Design the rudder of a light aeroplane that flies at up to 90 km/h. Heights z are in mm above the tail boom's axis, and x is aft from the nose.

1. It hangs on a film strip along the right face of the fin. The hinge line leans aft by 26.5° from vertical, from x 656.5 at z 11 to x 693 at z 84.
2. The fin is 8 thick there. Its sides converge aft at 5° each, and the rudder should continue them.
3. It swings 25° each way. The fin's groove wall leans 15° from square and stands 0.75 ahead of the hinge line.
4. The fin overhangs it at z = 86. Below, the tail's body rises to z 10.5 at x 657 and z 8 at x 686.
5. A horn is glued to the right face, square to the hinge line from that line's point at z = 45. Its spigot, 7 long, 1.5 thick and 2.5 deep, starts 9 behind the hinge line. The rod pulls with up to 7 N.
6. Moving area: at least 18 cm².
7. 3,000 a year.

At 90 km/h the air asks for less than 0.01 N m, so a solid piece of bead foam is stiff enough and very light. It is moulded flat.

The chord is 31 mm up to about z = 70; above that the trailing edge is upright and the chord shrinks. This gives about 21 cm². The section continues the fin's taper from 8 mm at the hinge to just over 3 mm at the trailing edge, which beads still fill.

The front wall starts 0.75 mm behind the hinge line and leans 15°. With the fin's wall, the groove opens by 30° for a 25° throw. The top ends at z = 84, 2 mm under the overhang, and the lower edge slopes to follow the body.

A slot 2.7 mm deep takes the horn's spigot. The far face is raised by 0.6 mm there, which keeps about 3 mm of foam behind the slot.

CAD program (build123d, mm):

```python
"""Rudder."""

from functools import cache
from itertools import pairwise
from math import cos, radians, sin, tan
from build123d import *

BOND = 0.05  # glue line
RUDDER_FOOT, FIN_SWEEP, FIN_WEDGE, FIN_HALF = (656, 10), 26.5, 5, 4  # the foot of the hinge line, and half the thickness along it
RUDDER_CHORD, RUDDER_Z, RUDDER_HORN_Z, FIN_END_X = 31, (11, 84), 45, 717
FIN_LEAD, FIN_FLAT = [(4, 567), (112, 653)], 34  # z and x of the leading edge; the sides are flat from so far ahead of the hinge
FIN_TOP_REAR = [(704, 108.5), (FIN_END_X, 99)]
HINGE_GAP = 1.5
HINGE_BEVEL = 15
PAD, PAD_H = (5, 25, -9, 9), 0.6  # the surface is thicker over its horn
HORN_T = 1.5
HORN_SPIGOT = (9, 16, 2.5)


def prism(plane, outline, depth, draft=0):
    """An outline raised from a plane, narrowing by the draft."""
    with BuildPart() as tool:
        with BuildSketch(plane):
            Polygon(*outline, align=None)
        extrude(amount=depth, taper=draft)
    return tool.part


def across(outline, y0, y1, draft=0):
    """An outline in x and z, drawn across from y0 to y1."""
    return prism(Plane.XZ.offset(-y0), outline, y0 - y1, draft)


def block(x0, x1, y0, y1, z0, z1):
    return Solid.make_box(x1 - x0, y1 - y0, z1 - z0, Plane((x0, y0, z0)))


def rudder_line(z, ahead=0):
    """x of the rudder's hinge line at a height, or of a line so far ahead of it."""
    return RUDDER_FOOT[0] + (z - RUDDER_FOOT[1]) * tan(radians(FIN_SWEEP)) - ahead / cos(radians(FIN_SWEEP))


def hinge_plane(origin, along, inward):
    """A control surface's plane at its horn: x (u) runs aft from the hinge line, y (v) along it and z (w) into the foam."""
    return Plane(origin, x_dir=Vector(along).cross(Vector(inward)), z_dir=inward)


FIN_UP, FIN_AFT = Vector(sin(radians(FIN_SWEEP)), 0, cos(radians(FIN_SWEEP))), Vector(cos(radians(FIN_SWEEP)), 0, -sin(radians(FIN_SWEEP)))
RUDDER_PLANE = hinge_plane((rudder_line(RUDDER_HORN_Z), FIN_HALF, RUDDER_HORN_Z), FIN_UP, Vector(0, -1, 0) - FIN_AFT * tan(radians(FIN_WEDGE)))


def behind_hinge(plane, span, gap):
    """All that lies behind a hinge groove's wall. A negative gap gives the fixed wall, and a positive one the moving wall."""
    lean = tan(radians(HINGE_BEVEL)) * (1 if gap > 0 else -1)
    return plane.location * across([(gap - 2 * lean, -2), (60, -2), (60, 20), (gap + 20 * lean, 20)], span[1], span[0])


def control_surface(skin, plane, span):
    """The part of a skin behind the hinge, with a pad over its horn and a slot for the horn's spigot."""
    u0, u1, high = HORN_SPIGOT
    with BuildPart() as surface:
        add(skin)
        add(behind_hinge(plane, span, HINGE_GAP / 2), mode=Mode.INTERSECT)
        add(skin.moved(Location(plane.z_dir * PAD_H)) & (plane.location * block(*PAD, 1.5, 20)))
        add(plane.location * block(u0 - 0.1, u1 + 0.1, -HORN_T / 2 - BOND, HORN_T / 2 + BOND, -1, high + 0.2), mode=Mode.SUBTRACT)
    return surface.part


def fin_section(z, lead):
    hinge, slope = rudder_line(z), tan(radians(FIN_WEDGE)) * FIN_AFT.X
    start, half, tail = hinge - FIN_FLAT, FIN_HALF + FIN_FLAT * slope, FIN_HALF - RUDDER_CHORD * slope
    nose = [Vector(lead + u * (start - lead), side * h * half, z) for side, way in ((1, 1), (-1, -1)) for u, h in [(1, 1), (0.6, 0.98), (0.3, 0.85), (0.08, 0.5)][::way]]
    nose.insert(4, Vector(lead, 0, z))
    corners = [nose[-1], Vector(hinge + RUDDER_CHORD, -tail, z), Vector(hinge + RUDDER_CHORD, tail, z), nose[0]]
    return Face(Wire([Edge.make_spline(nose, parameters=[0, 4, 7, 9.4, 11, 12.6, 15, 18, 22]), *(Edge.make_line(a, b) for a, b in pairwise(corners))]))


@cache
def fin_blade():
    with BuildPart() as blade:
        loft([fin_section(*row) for row in FIN_LEAD], ruled=True)
        add(across([(FIN_TOP_REAR[0][0], 130), *FIN_TOP_REAR, (FIN_END_X, 0), (760, 0), (760, 130)], 20, -20), mode=Mode.SUBTRACT)
    return blade.part


with BuildPart() as rudder:
    add(control_surface(fin_blade(), RUDDER_PLANE, (-90, 90)))
    add(across([(640, RUDDER_Z[0] + 2.5), (690, RUDDER_Z[0] - 1), (760, RUDDER_Z[1]), (640, RUDDER_Z[1])], 20, -20), mode=Mode.INTERSECT)

result = rudder.part
```
